This shaft carries one suspension arm of a rover and lets it swing ±20°. Datum: the arm's inner face, measured inward along the axis.

- Arm: 20 mm bore, three M4 screws on a 31 mm circle and a 3 mm dowel on the same circle, midway between two of them.
- Body wall, 24 to 31 mm: 25 mm hole. A felt ring rubs on the shaft from 31 to 35 mm.
- Two bearings, 20 x 32 x 7 mm, at 39 to 46 and 61 to 68 mm, inner rings 23.8 mm across, with a spacer between them.
- Keyed lever, 68 to 82 mm, its keyway in line with the dowel, then a 1 mm tab washer and a 6 mm M20 x 1 locknut.

Motor cables with their plugs pass through and need 13 mm clear; they bend sharply at the arm. Loads: 10 N m into the lever, and 90 N across the axis, 71 mm outside the datum. Dusty. Four a year.

The cables want a 13 mm bore and the bearings a 20 mm journal, so the wall is 3.5 mm. At the outer bearing the bending is 90 x 113.5 = 10.2 N m, which gives 16 MPa on that section. Strength is no trouble there; the key is.

A standard 6 mm key for a 20 mm shaft is cut 3.5 mm deep, which would leave no wall over the bore. I use a 4 x 4 x 12 mm key with its floor 8 mm from the axis, which leaves 1.5 mm. It carries 10 N m / 10 mm = 1 kN, near 70 MPa on its flank, so I choose 7075 aluminium. The seat runs out through the thread and takes the tab washer's tongue as well.

A 23 mm neck gives the outer bearing its shoulder, stays off the seal and clears the wall by 1 mm. The flange is 40 mm across and 6 mm thick, tapped M4. The bore flares to 18 mm where the cables bend. The shaft is turned, then milled and drilled.

The model, in CadQuery:

```python
"""Pivot shaft. z runs outward from its inner end, so the brief's datum, the arm's inner face, is at z = 90.

ROCKER_AT, BLOCK_AT, SHAFT_AT and KEY_AT are distances from the rover's middle plane.
"""

from math import dist
import cadquery as cq

LEAD = 0.3  # lead-in chamfer
SLIDE = 0.01  # a bearing's journal is this much under size (g6) and its seat this much over (H7), so that it slides on by hand

KEY_SIDE = 4
ROCKER_AT = 135
ROCKER_BORE = 20
PIVOT_CIRCLE = 31
PIVOT_BEARING = (20, 23.8, 32, 7)  # 6804-2RS, sealed
BLOCK_AT = 67
BLOCK_LENGTH = 33
BLOCK_LIP = 4
SEAT_DEPTH = BLOCK_LENGTH - BLOCK_LIP
SHAFT_AT, SHAFT_BORE, SHAFT_NECK, SHAFT_FLANGE_D, SHAFT_FLANGE, SHAFT_SPIGOT = 45, 13, 23, 40, 6, 2  # the bore passes the motor leads' plugs
SHAFT_THREAD = 8
RELIEF_WIDTH = 2
RELIEF_D = 18.4
SHAFT_FACE = ROCKER_AT - SHAFT_AT
SHAFT_SHOULDER = BLOCK_AT + SEAT_DEPTH - SHAFT_AT
JOURNAL = PIVOT_BEARING[0] - SLIDE
SHAFT_OUTSIDE = [(JOURNAL, 0, 0.8), (JOURNAL, SHAFT_SHOULDER), (SHAFT_NECK, SHAFT_SHOULDER, LEAD), (SHAFT_NECK, SHAFT_FACE - SHAFT_FLANGE, 1),
                 (SHAFT_FLANGE_D, SHAFT_FACE - SHAFT_FLANGE, 0.5), (SHAFT_FLANGE_D, SHAFT_FACE), (ROCKER_BORE - 0.03, SHAFT_FACE), (ROCKER_BORE - 0.03, SHAFT_FACE + SHAFT_SPIGOT, LEAD)]
SHAFT_INSIDE = [(SHAFT_BORE, 0, 0.8), (SHAFT_BORE, SHAFT_FACE - 4), (SHAFT_BORE + 1.5, SHAFT_FACE - 1), (ROCKER_BORE - 2, SHAFT_FACE + SHAFT_SPIGOT)]  # flared for the leads' bend
SHAFT_THREADS = 4
SHAFT_DOWEL = 3.02
KEY_LENGTH = 12
KEY_AT = 59.5
KEY_FLOOR = 8


def chamfered(profile):
    """The (radius, z) corners of a closed turned outline, with its chamfers cut."""
    corners, points = [(p[0] / 2, p[1]) for p in profile], []
    for k, (corner, given) in enumerate(zip(corners, profile)):
        if len(given) == 2:
            points.append(corner)
            continue
        for other in (corners[k - 1], corners[(k + 1) % len(corners)]):
            points.append(tuple(c + (o - c) * given[2] / dist(corner, other) for c, o in zip(corner, other)))
    return points


def shaft_keyseat():
    """Runs out through the thread, where it takes the tab washer's tongue."""
    return (
        cq.Workplane("XZ", origin=(0, KEY_FLOOR, 0))
        .center(0, KEY_AT - SHAFT_AT - KEY_LENGTH / 2)
        .slot2D(2 * KEY_LENGTH, KEY_SIDE, 90)
        .extrude(-KEY_SIDE)
    )


relief = (
    cq.Workplane("XY", origin=(0, 0, SHAFT_THREAD))
    .circle(SHAFT_NECK / 2)
    .circle(RELIEF_D / 2)
    .extrude(RELIEF_WIDTH)
)

shaft = (
    cq.Workplane("XZ")
    .polyline(chamfered([*SHAFT_OUTSIDE, *reversed(SHAFT_INSIDE)]))
    .close()
    .revolve(360, (0, 0, 0), (0, 1, 0))
    .cut(relief)
    .cut(shaft_keyseat())
    .copyWorkplane(cq.Workplane("XY", origin=(0, 0, SHAFT_FACE)))
    .polarArray(PIVOT_CIRCLE / 2, 30, 360, 3)
    .hole(SHAFT_THREADS, SHAFT_FLANGE)
    .pushPoints([(0, PIVOT_CIRCLE / 2)])
    .hole(SHAFT_DOWEL, SHAFT_FLANGE)
)

result = shaft
```
